In the gearbox of a small walking robot, a steel wheel of 26 teeth, 1.3 mm wide with a 2.0 mm bore, has to drive a second steel wheel through a further reduction of 2.6. This part carries the first wheel and meshes with the second, which has 26 teeth of module 0.3 and lies 5.49 mm away. This part and the first wheel turn together on a fixed 1.2 mm steel stud with 3.25 mm between its shoulder and its clip. The second wheel occupies 0.2 to 1.5 mm from that shoulder, and the first must pass it with at least 0.3 mm to spare. Speed is 1,940 rpm, greased, and a motor stall brings 4.1 mN m. Ten a year; the workshop's finest hob is module 0.3.

A reduction of 2.6 from 26 teeth leaves 10. So few teeth undercut, so the profile is shifted outward by 0.3 module, which also gives the 5.49 mm centre distance. Stall puts 4.1/1.5 = 2.7 N on a tooth. Over 1.3 mm of face that is about 28 MPa with a form factor of 0.25, easy for brass, which also runs well against a steel wheel.

The part is 3.15 mm long and keeps 0.1 mm of end play. Its teeth take 1.85 mm; the rest is a 2.03 mm seat onto which the first wheel is pressed. The tooth roots stand at 2.43 mm, so the hob runs out freely over the seat, and a 0.2 mm step stops the wheel 0.4 mm clear of its neighbour.

Seat, blank and bore are turned in one chucking. The bore is 1.3 mm, since pressing on the wheel closes it slightly.

The part in CadQuery (millimetres):

```python
"""Compound pinion. z = 0 is its end at the clip, where the seat begins; the teeth end at the stud's shoulder."""

from math import acos, cos, pi, radians, sin, tan
import cadquery as cq

RUN_GAP = 0.1  # pins in drilled holes
END_PLAY = 0.05
PRESS = 0.03
CHAMFER = 0.15
MODULE = 0.3  # the finest hob
COMPOUND_PINION = (MODULE, 10, 0.3)
BACKLASH = 0.02
PRESSURE_ANGLE = 20
GEAR_W = 1.3


def tip_d(gear):
    return gear[0] * (gear[1] + 2 + 2 * gear[2])


SPINE_T = 1.21
SPINE_X = SPINE_T / 2
SHAFT_D = 2
BUSH_X = (-0.8, 4.2)
GEAR_X = BUSH_X[0] - END_PLAY - GEAR_W  # outer face of the second wheel
STUD_GEAR_X = -SPINE_X - RUN_GAP  # inner face of the gears that run on studs
WHEEL_GAP = 0.4  # between the first wheel and the second, more than the end play of both
WHEEL_X = GEAR_X - WHEEL_GAP - GEAR_W  # outer face of the compound gear
COMPOUND_JOURNAL_D = 1.2


def gear_face(gear):
    """Involute teeth, the first on the x axis."""
    module, teeth, shift = gear
    alpha = radians(PRESSURE_ANGLE)
    pitch_r = module * teeth / 2
    base_r, tip_r, root_r = pitch_r * cos(alpha), tip_d(gear) / 2, pitch_r + module * (shift - 1.25)
    thickness = module * (pi / 2 + 2 * shift * tan(alpha)) - BACKLASH

    def flank(r, side, k):
        roll = acos(min(base_r / r, 1))
        angle = 2 * pi * k / teeth + side * (thickness / (2 * pitch_r) + tan(alpha) - alpha - tan(roll) + roll)
        return r * cos(angle), r * sin(angle)

    mid_r = (root_r + 2 * tip_r) / 3
    face = cq.Workplane("XY").moveTo(*flank(root_r, 1, -1))
    for k in range(teeth):
        face = (
            face.lineTo(*flank(root_r, -1, k))
            .threePointArc(flank(mid_r, -1, k), flank(tip_r, -1, k))
            .lineTo(*flank(tip_r, 1, k))
            .threePointArc(flank(mid_r, 1, k), flank(root_r, 1, k))
        )
    return face.close()


CLUSTER_L = STUD_GEAR_X - WHEEL_X
COMPOUND_BORE = COMPOUND_JOURNAL_D + RUN_GAP

teeth = gear_face(COMPOUND_PINION).extrude(CLUSTER_L - GEAR_W).translate((0, 0, GEAR_W))
pinion = (
    cq.Workplane("XY")
    .circle((SHAFT_D + PRESS) / 2)
    .extrude(GEAR_W)
    .faces("<Z")
    .edges()
    .chamfer(CHAMFER)
    .union(teeth)
    .cut(cq.Workplane("XY").circle(COMPOUND_BORE / 2).extrude(CLUSTER_L))
)

result = pinion
```
